- Beam behind a transformer's lower yoke: it presses the yoke's sheets together and carries the coils. 600 a year.
- Datum: the core's middle at floor level; x runs to the right.
- Yoke: an insulating liner, 820 mm long, faces the beam 115 behind the middle. Its centre needs about 0.1 MPa too, yet no bolt may pierce the core, which ends at x ±420.
- Four M12 bolts pull at x ±432, heights 155 and 195.
- Tie plates hook on three 19.8 mm pins at x 0 and ±360, height 165; up to 8.4 kN each.
- Coil blocks rest at height 215, with 10 mm dowels at x ±102.7, ±257.3, ±462.7.
- Legs, 80 x 40, meet it at x ±330, height 135.
- Fan brackets, 60 wide, join its rear face at x ±180 and ±500.
- An earth bar bolts underneath at x -530, by M12 into a loose nut plate 25 square.

Legs at 135 and blocks at 215 leave a height of 80, so I use 80 x 40 x 5 tube, 1,090 long, sawn, drilled and painted. The last 40 of its underside at the left end is masked, since the earth bar must meet bare steel.

The bolts pass 6 outside the core and pull only at the ends, so a straight tube would bow off the yoke's middle. This one is first set convex toward the yoke by 2.4 over 800, and the bolts pull it to the straight shape shown. As a plain arc that costs 210,000 x 20 x 8 x 2.4 / 800² = 126 MPa. I estimate 200 beside the middle pin, too near the yield of S235, so it is S355.

The 20 mm pin holes go through both walls, which keeps the pins square. The six dowel holes are reamed 0.03 under size to grip.

The earth bar's 14 mm hole is 15 from the left end. Its nut plate slides in there, and the walls, 30 apart inside, keep it from turning.

The model, in build123d:

```python
"""Lower rear clamp. The origin is the tube's middle: 135 behind the core's middle and 175 above the floor."""

from math import asin, cos, degrees, radians, sin
from build123d import *

PITCH = 360
LIMB_X = (-PITCH, 0, PITCH)
ARC_FRONT, ARC_REAR = -46, 62  # centres of the oblong coils' ends; the rear one leaves room for the LV bars
PACKETS = [(120, 72), (115, 77), (110, 81), (100, 88), (90, 93), (75, 99), (60, 105)]
CORE_Y = PACKETS[-1][1]
STRIP_T = 4
TIE_T = 6
TUBE_H, TUBE_W, TUBE_WALL, TUBE_R = 80, 40, 5, 7.5
UPPER_L, LOWER_L = 1120, 1090
CLAMP_IN = CORE_Y + STRIP_T + TIE_T
CLAMP_Y = CLAMP_IN + TUBE_W / 2
UPPER_Z, LOWER_Z = 937, 175
INSULATOR_Z = 941
UPPER_PIN_Z, LOWER_PIN_Z = INSULATOR_Z, 165  # the upper front tie pins also carry the HV insulators
TIE_PIN_HOLE = 20
UPPER_BOLTS = [(side * x, z) for side in (-1, 1) for x, z in ((437, 20), (480, -20))]
LOWER_BOLTS = [(side * 432, z) for side in (-1, 1) for z in (20, -20)]
BOND_X = -530
BLOCK_SEAT = 126
PRESSURE_THREAD = 10
DOWEL_D = 10
DOWEL_GRIP = 0.03
FRONT_ANGLE = degrees(asin((CLAMP_Y + ARC_FRONT) / BLOCK_SEAT))
REAR_ANGLE = degrees(asin((CLAMP_Y - ARC_REAR) / BLOCK_SEAT))
M12_HOLE = 14
PAN_THREAD = 4


def polar(r, angle):
    return r * cos(radians(angle)), r * sin(radians(angle))


def front_face(x, y, z):
    """A seat on a face that looks forward."""
    return Location((x, y, z), (90, 0, 0))


def under_face(x, y, z):
    """A seat on a face that looks down."""
    return Location((x, y, z), (180, 0, 0))


def tube(length):
    """Clamp tube along x, standing on its narrow side."""
    with BuildPart() as section:
        with BuildSketch(Plane.YZ):
            RectangleRounded(TUBE_W, TUBE_H, TUBE_R)
            RectangleRounded(TUBE_W - 2 * TUBE_WALL, TUBE_H - 2 * TUBE_WALL, TUBE_R - TUBE_WALL, mode=Mode.SUBTRACT)
        extrude(amount=length / 2, both=True)
    return section.part


def block_seats(side):
    """Where along a clamp its six support blocks bear; side is -1 in front and 1 behind."""
    return [x + way * polar(BLOCK_SEAT, REAR_ANGLE if side > 0 else FRONT_ANGLE)[0] for x in LIMB_X for way in (-1, 1)]


def tie_pin_seats(upper):
    return [(x, UPPER_PIN_Z - UPPER_Z if upper else LOWER_PIN_Z - LOWER_Z) for x in LIMB_X]


side = 1
upper = False
outer_taps = ()
under_taps = ()

with BuildPart() as beam:
    add(tube(UPPER_L if upper else LOWER_L))
    with Locations([front_face(x, 0, z) for x, z in (UPPER_BOLTS if upper else LOWER_BOLTS)]):
        Hole(M12_HOLE / 2)
    with Locations([front_face(x, 0, z) for x, z in tie_pin_seats(upper)]):
        Hole(TIE_PIN_HOLE / 2)
    # Toward the coils: M10 for the pressure screws above, reamed for the dowels below
    with Locations([(x, 0, -TUBE_H / 2 if upper else TUBE_H / 2) for x in block_seats(side)]):
        Cylinder((PRESSURE_THREAD if upper else DOWEL_D - DOWEL_GRIP) / 2, 2 * TUBE_R, mode=Mode.SUBTRACT)
    for seat in [front_face(x, side * TUBE_W / 2, z) for x, z in outer_taps] + [under_face(x, y, -TUBE_H / 2) for x, y in under_taps]:
        with Locations(seat):
            Hole(PAN_THREAD / 2, TUBE_R)
    if side > 0:
        with Locations(under_face(BOND_X, 0, -TUBE_H / 2)):
            Hole(M12_HOLE / 2, TUBE_R)  # for the bonding bar

result = beam.part
```
